A lens carrier in a stage light slides on two steel rods, moved by a small motor with a push of about 5 N. This part guides it, two to a rod, and also ends its travel.

- Rod: 6 mm, hardened and ground.
- Carrier flange: 2 mm aluminium with a 9 mm reamed hole.
- At mid-travel the fixed end rail is 11 mm from the flange's outer face. The carrier must stop after 6 mm.
- It must run dry and quietly for years, in dust and next to warm heat sinks.
- It has to go in from the flange's outer side and stay in under push and pull, yet be replaceable.
- 8,000 a year.

Running dry on ground steel points to acetal, which slides well without grease. The shape is round throughout, so it is turned from bar.

The collar is 12 mm across and 5 mm thick. That thickness sets the travel: 11 - 5 = 6 mm to the end rail. Plastic meeting metal also makes a quiet stop.

The shank is 8.95 mm in the 9 mm hole, so it pushes in by hand, and a 0.4 mm chamfer leads it. It is 5 mm long. Past the 2 mm flange it has a groove, 8 mm in diameter and 1.05 mm wide, for a standard DIN 6799 clip. The collar takes the push, the clip takes the pull, and the bush can be changed.

The bore is 6.1 mm, which gives 0.1 mm of play on the rod over 10 mm of length. Under the groove the wall is still 0.95 mm.

The model, in FreeCAD:

```python
"""Bush. Its collar is the carrier's stop."""

import FreeCAD as App
import Part
from FreeCAD import Vector

SKIN = 2
GUIDE_D = 6
BUSH_D, SEAT_PLAY, BUSH_PLAY, BUSH_L, COLLAR_D, COLLAR_T = 9, 0.05, 0.1, 5, 12, 5
CLIP_D, CLIP_GROOVE, CLIP_Z = 8, 1.05, -SKIN - 1.25  # groove for a DIN 6799 clip

groove = Part.makeCylinder(COLLAR_D / 2, CLIP_GROOVE, Vector(0, 0, CLIP_Z)).cut(
    Part.makeCylinder(CLIP_D / 2, CLIP_GROOVE, Vector(0, 0, CLIP_Z))
)

collar = Part.makeCylinder(COLLAR_D / 2, COLLAR_T)
seat = Part.makeCylinder((BUSH_D - SEAT_PLAY) / 2, BUSH_L, Vector(0, 0, -BUSH_L))
seat = seat.makeChamfer(
    0.4, [e for e in seat.Edges if abs(e.CenterOfMass.z + BUSH_L) < 0.001]
)
bore = Part.makeCylinder(
    (GUIDE_D + BUSH_PLAY) / 2, BUSH_L + COLLAR_T + 2, Vector(0, 0, -BUSH_L - 1)
)

result = collar.fuse(seat).cut(groove).cut(bore).removeSplitter()
Part.show(result)
```
